Four supports carry a shelf with two vibrating screw feeders above a machine's frame. Measure from the top of the frame's rails.
- Each support stands on a 40 mm aluminium rail, over an 8.2 mm wide slot 12 mm deep. An M6 nut in the slot has its thread from 0.5 to 7.5 mm down.
- A 3 mm sheet deck with 6.3 mm holes lies on the rail and must be clamped by the supports.
- The shelf's underside is at 117 mm. It is 12 mm thick and held by M8 x 25 screws from above.
- Shelf, feeders and screws weigh about 27 kg, shared by the four.
- The feeders shake at 100 Hz; nothing may work loose.
- Cables and hoses pass between: stay within 30 mm of the support's axis.
- 160 a year.

About 70 N rests on each support, which is nothing for steel. Vibration sets the diameter. With both ends held square, a 20 mm bar 114 mm long has a side stiffness of 12EI/L³ = 13 kN/mm. Four of them under 27 kg give about 220 Hz, well above the feeders' 100 Hz. Real joints are softer, so this must be tested.

The 20 mm end face also bridges the 8.2 mm slot and clamps the deck. Below it, an M6 stud 12 mm long passes the 3 mm deck and enters the slot by 9 mm. It fills the nut's thread without touching the bottom. The upper end is tapped M8, 18 mm deep, for 13 mm of screw.

C45 bright bar is turned in one piece with its stud, so no loose stud can unscrew. The pillar could still shake out of its nut, and the M8 screw out of the pillar, so both threads are set with medium threadlocker. A 6 mm cross hole at mid-height takes a tommy bar, which tightens the round bar without milled flats.

The model, in FreeCAD:

```python
"""Shelf pillar. Origin on the deck's top face, 3 above the top of the rails; z is up."""

import math
import FreeCAD as App
import Part
from FreeCAD import Vector

RIGHT, UP, DOWN = Vector(1, 0, 0), Vector(0, 0, 1), Vector(0, 0, -1)
PITCH = {3: 0.5, 4: 0.7, 5: 0.8, 6: 1, 8: 1.25, 10: 1.5, 12: 1.75, 16: 2}
TABLE_Z, TABLE_T = 720, 12
DECK_Z = TABLE_Z - TABLE_T
DECK_T = 3
SHELF_Z = 825


def hole(shape, d, start, way, depth):
    return shape.cut(Part.makeCylinder(d / 2, depth, start, way))


def tapped(shape, m, start, way, depth):
    """Blind threads, drilled three pitches deeper."""
    pitch = PITCH[m]
    shape = hole(shape, m, start, way, depth)
    return hole(shape, m - pitch, start, way, depth + 3 * pitch)


def turned(profile):
    """Revolves (r, z) points about the z axis."""
    points = [Vector(r, 0, z) for r, z in profile]
    face = Part.Face(Part.makePolygon(points + points[:1]))
    return face.revolve(Vector(0, 0, 0), UP, 360)


def stud(m, z, length):
    """The (r, z) points of a thread from its relief at the shoulder z to its chamfered tip."""
    way, r, pitch = math.copysign(1, length), m / 2, PITCH[m]
    root = r - 0.75 * pitch
    return [(root, z), (root, z + 2.5 * way), (r, z + 2.5 * way), (r, z + length - 0.8 * pitch * way), (r - 0.8 * pitch, z + length)]


height = SHELF_Z - DECK_Z - DECK_T
p = turned([(0, -12), *stud(6, 0, -12)[::-1], (10, 0), (10, height - 0.5), (9.5, height), (0, height)])
p = tapped(p, 8, Vector(0, 0, height), DOWN, 18)
p = hole(p, 6, Vector(-11, 0, height / 2), RIGHT, 22)

result = p
Part.show(result)
```
